Each corner of our transport robot stands on a bought swivel caster with an M12 stem, 12.2 mm of thread, screwed in from below. This part takes the stem and passes its load to the frame.

Take the stem's axis as datum, with x toward the middle of the robot. Above lies the chassis' wing, 2.28 mm steel. On the wing, centred at x 75, stands a 30 mm square leg that brings the load down. At x 95 a 64 mm wide steel sill begins, its middle 17 mm inboard of the stem, and the two must be joined there. A plastic guard leaves a radius of 26 mm free round the stem.

The caster's wheel trails 38 mm from the stem's axis. It normally carries about 500 N, and 1,000 N when a neighbouring corner lifts. Dry indoor use. Four per robot, 2,000 a year.

The stem stands 60 mm outside the leg's near face, and the wheel can trail 38 further out, so this is a short cantilever with a thread in its end. S235 plate, laser-cut and tapped, welds to wing and sill.

The plate is 12.7 thick, which takes all 12.2 mm of the stem's thread, about one diameter. At 40 wide its section modulus is 40 × 12.7² / 6 = 1,075 mm³. With 1,000 N on the wheel the stress at the leg's face is 98,000 / 1,075 = 91 MPa, against a yield of 235, before the wing helps.

The outer end is a 20 mm radius about the stem, which stays 6 mm inside the guard's opening. The inner end stops at 95, against the sill, so load can pass from one to the other through a weld. Its two corners are rounded by 5.

The part in build123d (millimetres):

```python
"""Caster pad. The stem's axis is z, with the underside on z = 0; x points outward here, so the sill's end lies at x = -95."""

from collections import namedtuple
from build123d import *

Z = Vector(0, 0, 1)
STANDING = (Align.CENTER, Align.CENTER, Align.MIN)
PITCH = {3: 0.5, 4: 0.7, 5: 0.8, 6: 1, 8: 1.25, 10: 1.5, 12: 1.75, 16: 1}
PAD_T = 12.7
PAD_L = 95
PAD_W = 40
Drilled = namedtuple("Drilled", "at way d depth kind sink", defaults=("plain", 0))  # kind: plain, blind, flat, ream, tap, blind tap


def frame(at, z=Z, x=None):
    return Location(Plane(origin=at, z_dir=z, x_dir=x))


def outline(points, plane=Plane.XY):
    """A polygon of corners (u, v) or (u, v, radius)."""
    with BuildSketch(plane) as s:
        Polygon(*[p[:2] for p in points], align=None)
        for u, v, r in (p for p in points if len(p) == 3):
            fillet(s.vertices().sort_by_distance((u, v, 0))[0], r)
    return s.sketch


def prism(points, axis, ends, mode=Mode.ADD):
    """An outline extruded along x (drawn in y, z), y (in x, z) or z (in x, y)."""
    low, high = sorted(ends)
    plane = {"x": Plane.YZ.offset(low), "y": Plane.XZ.offset(-high), "z": Plane.XY.offset(low)}[axis]
    extrude(outline(points, plane), high - low, dir=plane.z_dir, mode=mode)


def rod(d, at, way, length, mode=Mode.ADD, hexagon=False):
    with BuildSketch(Plane(origin=at, z_dir=way)) as s:
        RegularPolygon(d / 2, 6, major_radius=False) if hexagon else Circle(d / 2)
    extrude(s.sketch, length, dir=way, mode=mode)


def tap_drill(d):
    return round(d - PITCH[d] + 0.001, 1)


def drill(holes):
    patterns = {}
    for h in holes:
        patterns.setdefault(h[2:], []).append(frame(h.at, h.way))
    for (d, depth, kind, sink), places in patterns.items():
        with Locations(*places):
            Cylinder(d / 2, depth, align=STANDING, mode=Mode.SUBTRACT)
            if kind == "blind tap":
                Cylinder(tap_drill(d) / 2, depth + 3 * PITCH[d], align=STANDING, mode=Mode.SUBTRACT)
            if kind == "blind":
                with Locations((0, 0, depth)):
                    Cone(d / 2, 0.05, 0.3 * d, align=STANDING, mode=Mode.SUBTRACT)
            if sink:
                Cone(sink / 2, d / 4, (sink - d / 2) / 2, align=STANDING, mode=Mode.SUBTRACT)


def down(points, z, d, depth, kind="plain", about=(0, 0, 0), sink=0):
    about = Vector(about)
    return [Drilled(Vector(about.X + x, about.Y + y, z), -Z, d, depth, kind, sink) for x, y in points]


PAD_HOLES = down([(0, 0)], PAD_T, 12, PAD_T, "tap")

with BuildPart() as p:
    prism([(-PAD_L, -PAD_W / 2, 5), (0, -PAD_W / 2), (0, PAD_W / 2), (-PAD_L, PAD_W / 2, 5)], "z", (0, PAD_T))
    rod(PAD_W, (0, 0, 0), Z, PAD_T)
    drill(PAD_HOLES)

result = p.part
```
